A camera looks down on the queue from an arm that stands out over a kiosk's roof edge. You design the rear half of that arm's casing. Datum: 2 below the foot of the roof's front rim, on the centre plane; distances run forward and up.

A painted steel tube, 40 × 40, comes through the roof and ends 230 forward, with its top at 111. Its upper wall has pilot holes for 4.8 tapping screws at 60 and 200 forward. The roof's top is at 115; its rim leans back 3° with a 30 mm edge radius. The notch for the tube is 44 wide, starts 40 behind the front and runs down the rim to its foot. It must be covered.

At 260 forward the camera's head is glued on. It is 115 wide and 66 high with 16 mm corners, centred 82 up, and has a spigot 108.7 × 59.7, 15 long. Head and camera weigh under 0.5 kg. A network lead runs under the tube. Indoors, 50 yearly.

The steel tube does the carrying, so the casing only has to fit it, the head and a curved roof edge. PA12 powder printing gives that fit in one piece.

The body continues the head's outline, 115 × 66, with 3 mm walls. Its 109 × 60 bore takes the spigot with 0.15 mm a side. Either print may be 0.3 mm out, so a tight spigot is sanded before it is glued. At the roof it grows into a collar 127 mm wide, which reaches 48 mm back over the roof and so covers the notch by 8 mm. Its underside copies the roof 0.2 mm larger and runs down the rim in a wedge.

A slot 41.5 mm wide lets the casing slide over the tube. A welded tube may measure 40.5 mm and its paint adds about 0.15, while the print may narrow the slot to 41.2: at least 0.55 mm stays free. A slot of 40.6 mm could come out 0.35 mm too tight. Below the tube, 19 mm stay free for the lead. At each screw a 30 mm pad thickens the top wall to 4 mm and bears on the tube.

The part in FreeCAD (millimetres):

```python
"""Boom. It slides over the spine, the steel tube; its collar runs down the roof's rim in a wedge.

The brief's datum lies at y = FRONT (-640), z = 0; forward is -y and up is +z.
"""

import math
import FreeCAD as App
import Part
from FreeCAD import Vector

CLEAR = {3: 3.4, 4: 4.5, 5: 5.5, 6: 6.6, 8: 9}
FRONT = -640
COUNTER = 880
CEILING, ROOF_HIGH, ROOF_EDGE, ROOF_WALL, ROOF_DRAFT = COUNTER + 1012, 115, 30, 4, 3
TUBE = 40
PURLIN_Y = FRONT + TUBE
BOOM, BOOM_EDGE, BOOM_WALL, BOOM_Z = (115, 465, 66), 16, 3, CEILING + 82
BOOM_SCREWS_Y = (FRONT - 60, FRONT - 200)
BOOM_COLLAR, BOOM_JOINT = 30, FRONT - 260  # the boom is two prints

wide, _, high = BOOM
low, under_roof = BOOM_Z - CEILING - high / 2, ROOF_HIGH - ROOF_WALL


def figure(points, half):
    """A closed outline of (y, z) points, extruded by half to each side of x = 0."""
    corners = [Vector(-half, y, z) for y, z in points]
    return Part.Face(Part.makePolygon(corners + corners[:1])).extrude(Vector(2 * half, 0, 0))


def roof_skin(wall):
    """The roof's front rim, as wide as the boom needs."""
    lean = math.tan(math.radians(ROOF_DRAFT))
    front, top, back = FRONT + wall, ROOF_HIGH - wall, FRONT + 150
    skin = figure([(front, 0), (front + top * lean, top), (back, top), (back, 0)], wide)
    rim = [e for e in skin.Edges
           if abs(e.CenterOfMass.z - top) < 0.01 and abs(e.CenterOfMass.y - front - top * lean) < 0.01]
    return skin.makeFillet(ROOF_EDGE - wall, rim)


def boom_skin(wall):
    """The boom back from its joint, set in by wall."""
    start, end = BOOM_JOINT - wall, FRONT - (20 if wall else 0)
    skin = Part.makeBox(wide - 2 * wall, end - start, high - 2 * wall,
                        Vector(-wide / 2 + wall, start, low + wall))
    along = [e for e in skin.Edges if abs(e.CenterOfMass.y - (start + end) / 2) < 0.01
             and abs(e.tangentAt(e.FirstParameter).y) > 0.99]
    return skin.makeFillet(BOOM_EDGE - wall, along)


collar_front, collar_top = FRONT - BOOM_COLLAR, low + high + 6
part = Part.makeBox(wide + 12, BOOM_COLLAR + TUBE + 8, low + high + 4,
                    Vector(-wide / 2 - 6, PURLIN_Y + 8 - (BOOM_COLLAR + TUBE + 8), 2))
part = part.makeFillet(BOOM_EDGE + 2, [
    e for e in part.Edges
    if abs(e.CenterOfMass.z - collar_top) < 0.01 and abs(e.tangentAt(e.FirstParameter).y) > 0.99])
part = part.makeFillet(4, [
    e for e in part.Edges
    if abs(e.CenterOfMass.y - collar_front) < 0.01 and e.CenterOfMass.z > 2.01])
part = part.cut(figure([(FRONT - 6, 0), (FRONT - BOOM_COLLAR - 1, low), (FRONT - BOOM_COLLAR - 1, 0)], wide))
part = part.fuse(boom_skin(0)).removeSplitter()
part = part.cut(boom_skin(BOOM_WALL))
part = part.cut(roof_skin(-0.2))

# the spine, and the camera's lead under it
spine = TUBE + 1.5  # 1.5 takes up the tube's scatter, its paint and the print's scatter
part = part.cut(Part.makeBox(spine, 2 * TUBE, under_roof - low - BOOM_WALL,
                             Vector(-spine / 2, FRONT - TUBE, low + BOOM_WALL)))
part = part.removeSplitter()

for y in BOOM_SCREWS_Y:
    part = part.fuse(Part.makeCylinder(15, BOOM_WALL, Vector(0, y, under_roof))).removeSplitter()
    part = part.cut(Part.makeCylinder(CLEAR[5] / 2, 3 * BOOM_WALL, Vector(0, y, under_roof - 1.5 * BOOM_WALL)))

result = part.removeSplitter()
Part.show(result)
```
